A weapon motor stands on a plate above a bearing housing, with a shaft coupling between them. One part must hold the plate at its height, centre it over the housing and keep debris out of the coupling. One is needed a year.

- The housing's top and the plate's underside face each other 74 mm apart. Each has a round recess, 80 mm across and 2 mm deep, on the spindle's axis.
- Four M6 bolts pull plate and housing together. They stand at the corners of a 72 mm square about the axis.
- The coupling turns inside and is 54 mm across at its widest.
- Four M6 cap screws hold the motor from under the plate, on a 58 mm circle within the recess. Their heads are 10 mm across, so they reach 68 mm across the axis.
- Load: the 3.65 kg motor at 20 g, which is 720 N sideways, about 164 mm above the housing's top.

A plain tube spaces, centres and covers at once. I turn it from 3 1/4 inch tube in 6061-T6 with a 1/4 inch wall.

The outside is turned to 79.95 mm, so each end centres in its 80 mm recess with 0.05 mm of play. The bore locates nothing and stays as drawn, at 69.85 mm. It leaves 7.9 mm round the coupling, but only 0.9 mm outside the heads of the motor's screws, so a tube with a smaller bore won't do. The bolts pass 7.9 mm outside the tube.

Its length is 74 + 2 × 2 = 78 mm, so the ends seat on the recess floors and the bolts load it in plain compression. The ends are faced square, because they set the motor's alignment. Chamfers of 0.5 mm help them into the recesses.

In a blow the motor bends the tube with 720 N × 164 mm = 118 N m. On 21,000 mm³ that is 5.6 MPa.

The model, in build123d:

```python
"""Motor tube. Its lower end, on z = 0, stands on the floor of the housing's recess, 2 below the housing's top.

HOUSING_TOP, MOTOR_PLATE_Z and TUBE_Z are heights above the ground, and serve only to give the length.
"""

from build123d import *

LEAD_IN = 0.5  # all other cut edges are deburred by hand
HOUSING_TOP = 142
TUBE_D, TUBE_BORE, RECESS_T = 80, 69.85, 2
MOTOR_PLATE_Z = 216
TUBE_Z = HOUSING_TOP - RECESS_T
TUBE_L = MOTOR_PLATE_Z + RECESS_T - TUBE_Z
UP = (Align.CENTER, Align.CENTER, Align.MIN)


def rims(part, d, *zs):
    """The circular edges of one diameter at these heights."""
    circles = part.edges().filter_by(GeomType.CIRCLE)
    return [e for e in circles if abs(2 * e.radius - d) < 0.002 and any(abs(e.arc_center.Z - z) < 0.002 for z in zs)]


d = TUBE_D - 0.05
bore = TUBE_BORE
length = TUBE_L
edge = LEAD_IN
mouth = 0

with BuildPart() as part:
    Cylinder(d / 2, length, align=UP)
    Hole(bore / 2)
    chamfer(rims(part, d, 0, length), edge)
    if mouth:
        chamfer(rims(part, bore, 0, length), mouth)

result = part.part
```
